- Inner frame of a finger-joint gearbox in a robotic hand; 2,000 a year.
- Datum: joint axis; x along the finger, z along the axis.
- It fits a room with a round nose of radius 8.15, 16.3 wide, ending at x 25.4. A lid meets it at z -4.05.
- It holds a motor plate's underside at z 2.85. M1.6 screws pass both at (6.6, ±6.85).
- Journals: 1.97 at (15.69, 4.39), (20.60, 0.95), (16.29, -3.22); 2.97 at (9.60, -0.17); output shaft 5.67 at the datum, z -2.95 to -1.35.
- The 2.97 arbor's wheel is 12 across, and the pinion that drives it, at (16.29, -3.22), is 3.8; both reach down to z -3.55. Other wheels stay above -1.25.
- Sensor board under the output shaft: x -7 to 2.9, 7 wide, 0.6 thick, underside z -3.85. Its capacitors need a room 3 across at (-5.1, 0), up to z -2.4. Its flexible circuit, 0.1 thick, needs a way 2 wide along the frame's underside, from (0.4, 1.2) to (8.3, 3.1).
- Driver board: top z -7.1, M1.6 screw at (18.7, 3.6), 1.1 mm locating hole at (10.7, -6.4).
- Motor lead passes at (23.9, -4.1).
- Load: 290 N at the output mesh for 3 s.

The four arbors and the output shaft end here, so I mill the frame from phosphor bronze and let the journals run straight in it. The bores are reamed in the setting that mills the outline, which has 0.03 mm of play in the case and so lines the gears up with it.

The deck runs from z -4.05 to -1.45. The 12 mm wheel needs a pocket of radius 6.1, which leaves a floor of only 0.4 mm, and 0.25 mm over the groove for the sensor board's flexible circuit, which is 0.15 deep. A keel 4.6 wide under the floor gives the two arbors there bores 1.55 mm long. Between pocket and output bore, 9.6 - 6.1 - 2.85 = 0.65 mm of wall remains.

The output journal takes about 160 N of the mesh force, over 1.3 mm: 160 / (5.67 × 1.3) = 22 MPa. The 2.97 arbor's bore in the keel works harder. Its two meshes together put up to about 175 N on it, over the 1.1 mm that end play and the journal's chamfer leave: 175 / (2.97 × 1.1) = 54 MPa. The bronze yields only at several times as much, but the joint can still move under that load, and greased bronze bushes usually run at about 40 MPa at most. So this bore is the likeliest to wear, and a life test of the gearbox must show how fast before the series starts.

Four posts, 2.5 across, rise to the motor plate; two of them surround the case screws. The sensor board is sunk in the underside, so it sits close to the shaft's end. A tapped boss and a 1 mm pin hold the driver board.

The part in CadQuery (millimetres):

```python
"""Gear frame."""

import math
import cadquery as cq

SMALL = 1.6  # the screw of the fingers
ROOM, ROOM_END, ROOM_R, REGISTER = 8.15, 25.4, 1.5, 0.03  # half width, end and corners of the gear room; play of the plates in it
PLATE_Z = 2.85
FRAME_Z, FRAME_FLOOR, FRAME_TOP = -4.05, -3.65, -1.45  # gear frame: underside, floor of its wheel pocket, deck
KEEL_Z, KEEL_W, FRAME_POST = -5.2, 4.6, 2.5  # rib under that pocket, for the last two arbors; the four posts
CASE_SCREWS = [(6.6, 6.85), (6.6, -6.85)]
LEAD_AT = (ROOM_END - ROOM_R, -4.1)
LEAD_NOTCH = 2.2
REAR_D = 5.7
BOARD_THIN, BOARD_PLAY = 0.8, 0.05  # of the small boards
ENCODER_Z, ENCODER_T = -3.85, 0.6  # the encoder board lies sunk in the gear frame
ENCODER_X, ENCODER_W, ENCODER_R, ENCODER_PARTS = (-7, 2.9), 7, 1.6, (-5.1, 3, -2.4)  # encoder board; place, diameter and floor of its capacitors' room
DRIVER_Z, DRIVER_SCREW, DRIVER_PIN, DRIVER_BOSS, PIN_D = -7.9, (18.7, 3.6), (10.7, -6.4), (3, 2), 1
FLEX_PADS = (0.4, 1.2)
FLEX_DIP = (8.3, 3.1)
FLEX_GROOVE = (2, 0.15)
STAGES = [(0.3, 9, 23, -74), (0.3, 10, 30, 145), (0.3, 10, 30, 44), (0.3, 10, 39, -24.5), (0.4, 10, 38, -1)]  # 340.9 to 1
SHIFT = 0.5
TOPPED = 0.16  # modules taken off the pinions' tips, which leaves them a land of a quarter module or more to harden
JOURNAL = {0.3: 2, 0.4: 3}
WHEEL_ROOM = 0.1


def polar(r, degrees, about=(0, 0)):
    return about[0] + r * math.cos(math.radians(degrees)), about[1] + r * math.sin(math.radians(degrees))


GEAR_AT = [(0, 0)]  # axes of the motor, the four arbors and the output
for stage in reversed(STAGES):
    GEAR_AT = [polar(stage[0] * (stage[1] + stage[2]) / 2, stage[3], GEAR_AT[0])] + GEAR_AT
ARBOR_AT = GEAR_AT[1:-1]
POST_AT = (ROOM_END - ROOM_R, ROOM - ROOM_R)


def level(z):
    return cq.Workplane("XY", origin=(0, 0, z))


def rod(d, z0, z1, *points):
    return level(z0).pushPoints(points or [(0, 0)]).circle(d / 2).extrude(z1 - z0)


def slot(start, end, width, z0, z1):
    """A slot with the centres of its round ends at start and end."""
    dx, dy = end[0] - start[0], end[1] - start[1]
    middle = ((start[0] + end[0]) / 2, (start[1] + end[1]) / 2, z0)
    plane = cq.Plane(origin=middle, xDir=(dx, dy, 0), normal=(0, 0, 1))
    return cq.Workplane(plane).slot2D(math.hypot(dx, dy) + width, width).extrude(z1 - z0)


def tip_d(module, count, shift):
    return module * (count + 2 + 2 * shift - 2 * TOPPED * (shift > 0))


def gear_room(z0, z1, play=0):
    half, end, corner = ROOM - play, ROOM_END - play, ROOM_R - play
    return (
        level(z0)
        .moveTo(0, -half)
        .lineTo(end - corner, -half)
        .tangentArcPoint((end, corner - half), relative=False)
        .lineTo(end, half - corner)
        .tangentArcPoint((end - corner, half), relative=False)
        .lineTo(0, half)
        .threePointArc((-half, 0), (0, -half))
        .close()
        .extrude(z1 - z0)
    )


def plate_holes(plate, low, high):
    for at, (module, *_) in zip(ARBOR_AT, STAGES[1:]):
        plate = plate.cut(rod(JOURNAL[module], low, high, at))
    plate = plate.cut(rod(SMALL + 0.1, low, high, *CASE_SCREWS))
    return plate.cut(slot(LEAD_AT, (ROOM_END, LEAD_AT[1]), LEAD_NOTCH, low, high))


def encoder_room(z0, z1, play=0):
    start, end = ENCODER_X
    return (
        level(z0)
        .center((start + end) / 2, 0)
        .rect(end - start + 2 * play, ENCODER_W + 2 * play)
        .extrude(z1 - z0)
        .edges("|Z")
        .fillet(ENCODER_R + play)
    )


(*_, third, fourth), (module, _, count, _), board = ARBOR_AT, STAGES[3], DRIVER_Z + BOARD_THIN
x, room, floor = ENCODER_PARTS

deck = gear_room(FRAME_Z, FRAME_TOP, REGISTER)
# posts that carry the motor plate
deck = deck.union(rod(FRAME_POST, FRAME_TOP, PLATE_Z, *CASE_SCREWS, POST_AT, (POST_AT[0], -POST_AT[1])))
# pocket of the fourth stage
deck = deck.cut(rod(tip_d(module, count, -SHIFT) + 2 * WHEEL_ROOM, FRAME_FLOOR, PLATE_Z, fourth))
deck = deck.cut(rod(tip_d(*STAGES[3][:2], SHIFT) + 4 * WHEEL_ROOM, FRAME_FLOOR, PLATE_Z, third))
deck = deck.union(slot(third, fourth, KEEL_W, KEEL_Z, FRAME_Z))
deck = plate_holes(deck, KEEL_Z, PLATE_Z)
deck = deck.cut(rod(REAR_D, FRAME_Z, FRAME_TOP))
deck = deck.cut(encoder_room(FRAME_Z, ENCODER_Z + ENCODER_T, BOARD_PLAY))
deck = deck.cut(slot(FLEX_PADS, FLEX_DIP, FLEX_GROOVE[0], FRAME_Z, FRAME_Z + FLEX_GROOVE[1]))
deck = deck.cut(rod(room, FRAME_Z, floor, (x, 0)))
for at, d in zip((DRIVER_SCREW, DRIVER_PIN), DRIVER_BOSS):
    deck = deck.union(rod(d, board, FRAME_Z, at))
deck = deck.union(rod(PIN_D, DRIVER_Z + 0.1, board, DRIVER_PIN))
deck = deck.cut(rod(SMALL, board, FRAME_TOP, DRIVER_SCREW))

result = deck
```
